A servo stands on top of a vertical ball screw and drives it through a coupling. Your part joins the motor to the bearing housing below.

Zero is the underside, on the screw's axis. The housing is 80 wide and 81 deep, with four M6 threads on a 90 mm circle. Its two bearings are 40 across outside, their outer rings are open inside 29, and they stand 0.3 proud of the housing; your part must hold them down. The screw can push up with 4.05 kN at peak.

Inside are a lock nut 28 across and a coupling 33 across, from 15 to 59, whose upper grub screw sits at 51 and faces the front. The motor has an 80 mm flange, a 70 mm spigot 3 high, the same bolt circle, and a shaft 35 long that should enter the coupling by at least 20. It must run true to the screw. 20 a year.

One block does three jobs: it carries the motor, clamps the bearings and encloses the coupling. I mill it from aluminium 6061, 80 square like the motor's flange.

Height comes from the shaft. With 35 mm of shaft and the coupling's top at 59, a stand of 72 lets the shaft enter by 22. The through bore is 35. It clears the 33 mm coupling by 1 all round, and leaves a 2.5 mm rim on the upper bearing's outer ring without touching the inner. Since the rings stand 0.3 proud, the screws press on the rings and not on the housing. The rim therefore carries their pull as well as the thrust: tightened to 10 N m, each M6 pulls with about 9 kN, and four of them with the 4.05 kN make up to 40 kN. On the rim's 295 mm² that is about 136 MPa. The aluminium must be in temper T6, which yields at no less than 240 MPa.

At the top a 70.1 recess, 4 deep, takes the spigot; the screws' 0.3 mm of play lets the motor be trued to the screw. Four 6.6 holes run right through, so the same long screws hold motor, stand and bearings. A 15 mm hole in front at 51 lets a key reach the grub screw.

CAD program (build123d, mm):

```python
"""Motor stand. Centres the Z servo, clamps the bearings' outer rings and lets a key in to the coupling."""

import math
from build123d import *

UP = (0, 0, 1)
RIGHT = (1, 0, 0)
BACK = (0, 1, 0)
FRONT = (0, -1, 0)


def grid(first, second):
    return [(a, b) for a in first for b in second]


def four(a, b):
    return grid((-a / 2, a / 2), (-b / 2, b / 2))


def circle_of_four(d):
    return four(d / math.sqrt(2), d / math.sqrt(2))


CLEAR = {3: 3.4, 4: 4.5, 5: 5.5, 6: 6.6, 8: 9, 10: 11, 12: 13.5}
PLAY = 0.1
NUT_FLANGE = 12
SERVO_80 = dict(flange=80, spigot=70, bolts=circle_of_four(90), shaft=(19, 35), key=6)
Z_RANGE = (-120, 130)
NUT_V = 306
RING_T = 8
HOUSING_W = 80
TOP_HOUSING_H = 32
STAND_H = 72
RINGS_PROUD = 0.3
TOP_HOUSING_V = NUT_V + NUT_FLANGE + Z_RANGE[1] + RING_T
STAND_V = TOP_HOUSING_V + TOP_HOUSING_H + RINGS_PROUD
Z_COUPLING_V, Z_COUPLING_L = STAND_V + 15, 44


def at(x=0, y=0, z=0, way=UP, xdir=None):
    """A frame whose z points along way."""
    return Location(Plane((x, y, z), x_dir=xdir or (BACK if way[0] else RIGHT), z_dir=way))


def spots(way, level, points):
    """Frames on the face that looks along way; points give the other two coordinates in the order x, y, z."""
    axis = [abs(c) for c in way].index(1)
    return [at(*p[:axis], level, *p[axis:], way=way) for p in points]


def span(size):
    return size if isinstance(size, tuple) else (-size / 2, size / 2)


def block(x, y, z, mode=Mode.ADD):
    """A box; each size is a (from, to) pair or a width about the middle."""
    (x0, x1), (y0, y1), (z0, z1) = span(x), span(y), span(z)
    with Locations((x0, y0, z0)):
        Box(x1 - x0, y1 - y0, z1 - z0, align=Align.MIN, mode=mode)


def holes(frames, d, depth):
    with Locations(*frames):
        Cylinder(d / 2, depth, align=(Align.CENTER, Align.CENTER, Align.MAX), mode=Mode.SUBTRACT)


def bore(d, z0, z1):
    holes([at(z=z1)], d, z1 - z0)


def through(points, d, t):
    holes(spots(UP, t, points), d, t)


with BuildPart() as p:
    block(HOUSING_W, HOUSING_W, (0, STAND_H))
    bore(35, 0, STAND_H)
    bore(SERVO_80["spigot"] + PLAY, STAND_H - 4, STAND_H)
    chamfer(p.edges().filter_by(GeomType.CIRCLE).sort_by(Axis.Z)[-1], 0.5)
    through(SERVO_80["bolts"], CLEAR[6], STAND_H)
    holes(spots(FRONT, -HOUSING_W / 2, grid([0], [Z_COUPLING_V - STAND_V + Z_COUPLING_L - 8])), 15, HOUSING_W / 2)

result = p.part
```
